A water bath's drain hose is pulled out by hand through an opening in the cabinet's right side. This part guides the hose there and keeps fingers from the electrics behind.

x is from the centreline, y rearwards from the cabinet front, z up from the base's floor, in mm.
- Hose: 13 outside, axis along x at y=17.5, z=36, in a snap-in bushing for a 19 mm hole. The bushing's 14 mm bore stops the plug's 16 mm head. The hose's end rests at x=124.
- Side opening: y=5 to 26, z=21 to 83, in a plate with its inner face at x=139.
- Console front: inner face y=1.
- Electrics: above z=108; heater wires pass at up to x=99.
- Under the base: a 40 mm rubber foot at x=96, y=36, and a flange covering y=0 to 19.

Drawing the hose takes an estimated 2 N, and pushing the plug into its end an estimated 40 N. The place gets wet. Quantity: 300 a year.

Only three sides are needed, because the base, console front and side plate close the others. The pocket is one piece of 2 mm DC01, laser-cut, folded and powder-coated: an inner wall at x = 108, a rear wall and a roof.

The inner wall holds the bushing in a 19 mm hole and leaves the hose's end 16 mm outside it, within reach. The roof, 100 mm up, is above the opening and below the electrics. The gaps left are 5 mm at the console front, 6 mm under the rear wall, 4 mm over it and 1 mm at the side plate, all too small for a finger.

A 25 mm wide foot runs inwards to x = 43. Its two M4 clinch-nut holes, at x = 50 and 66, y = 25, let screws come from below beside the rubber foot and behind the flange. They lie only 6 mm from the line of the foot's rear edge at y = 31, and M4 clinch nuts need about 7 mm, or the edge bulges. Around the nuts, from x = 43 to 73, the foot therefore reaches back to y = 32.

Pulling the hose bends the foot of the wall by 2 × 36 = 72 N mm, or 72 / (25 × 2² / 6) = 4 MPa, which is little for this steel. A hard push of the plug against the bushing is to be tested. It sets the thickness of the sheet: if the hose is not held, the 40 N that pushes the plug in bends the foot of the wall by 40 × 36 = 1440 N mm. In 1 mm sheet that would be 1440 / (25 × 1² / 6) = 346 MPa, and DC01 yields at 140 to 280 MPa. In 2 mm sheet it is 1440 / (25 × 2² / 6) = 86 MPa. The bushing has to be one that snaps into 2 mm.

The part in OpenSCAD (millimetres):

```openscad
// Drain pocket.

$fn = 96;

T = 2;
PLATE = 3;
CLINCH = 5.4;
WIDTH = 280;
HALF = WIDTH / 2;
END_X = HALF - 2;  // 1 mm short of the side plate
POCKET_X = 108;
POCKET_YS = [6, 35];
POCKET_H = 100;
POCKET_HOLE = 19;
POCKET_SCREWS = [[50, 25], [66, 25]];
NUT_EDGE = 7;  // from the middle of a clinch nut to the sheet's edge
PUMP_H = 36;
DRAIN_Y = 17.5;

// Unit normal to the left of the way from a to b.
function left(a, b) = [a.y - b.y, b.x - a.x] / norm(b - a);

// Points of one bend, shifted to the left by side.
function bend(point, before, after, t, side) =
    let (
        turn = atan2(cross(before, after), before * after),
        k = turn > 0 ? 2 * t : -t,
        centre = point + (before + after) * k / (1 + before * after),
        start = atan2(before.y, before.x),
        steps = ceil($fn * abs(turn) / 360)
    )
    [for (i = [0 : steps])
        let (a = start + turn * i / steps)
        centre - (k - side) * [cos(a), sin(a)]];

// One face of the strip, shifted to the left by side.
function face(points, t, side) =
    let (
        last = len(points) - 1,
        lefts = [for (i = [0 : last - 1]) left(points[i], points[i + 1])]
    )
    concat(
        [points[0] + side * lefts[0]],
        [for (i = [1 : last - 1])
            each bend(points[i], lefts[i - 1], lefts[i], t, side)],
        [points[last] + side * lefts[last - 1]]
    );

// A bent strip: one face follows the points, the metal lies to their left, the bends are one thickness inside.
module fold(points, t, start, end) {
    near = face(points, t, 0);
    far = face(points, t, t);
    translate([0, 0, start])
        linear_extrude(end - start)
            polygon(concat(near, [for (i = [len(far) - 1 : -1 : 0]) far[i]]));
}

// Cutters for round holes to that depth on both sides of the plane.
module bore(points, d, depth = PLATE) {
    for (point = points)
        translate(point)
            cylinder(h = 2 * depth, d = d, center = true);
}

front = POCKET_YS[0];
rear = POCKET_YS[1];

// holds the drain hose behind the tall opening and keeps fingers out
module pocket() {
    difference() {
        union() {
            rotate([90, 0, 0])
                fold([[POCKET_SCREWS[0].x - NUT_EDGE, 0], [POCKET_X, 0], [POCKET_X, POCKET_H], [END_X, POCKET_H]],
                     T, 2 * T - rear, -front);
            fold([[END_X, rear], [POCKET_X - T, rear], [POCKET_X - T, front]],
                 T, 3 * T, POCKET_H - 2 * T);
            // the foot reaches further back around its clinch nuts
            translate([POCKET_SCREWS[0].x - NUT_EDGE, front, 0])
                cube([POCKET_SCREWS[1].x - POCKET_SCREWS[0].x + 2 * NUT_EDGE, POCKET_SCREWS[0].y + NUT_EDGE - front, T]);
        }
        bore(POCKET_SCREWS, CLINCH);
        translate([POCKET_X, 0, 0])
            rotate([90, 0, 90])
                bore([[DRAIN_Y, PUMP_H]], POCKET_HOLE);
    }
}

pocket();
```
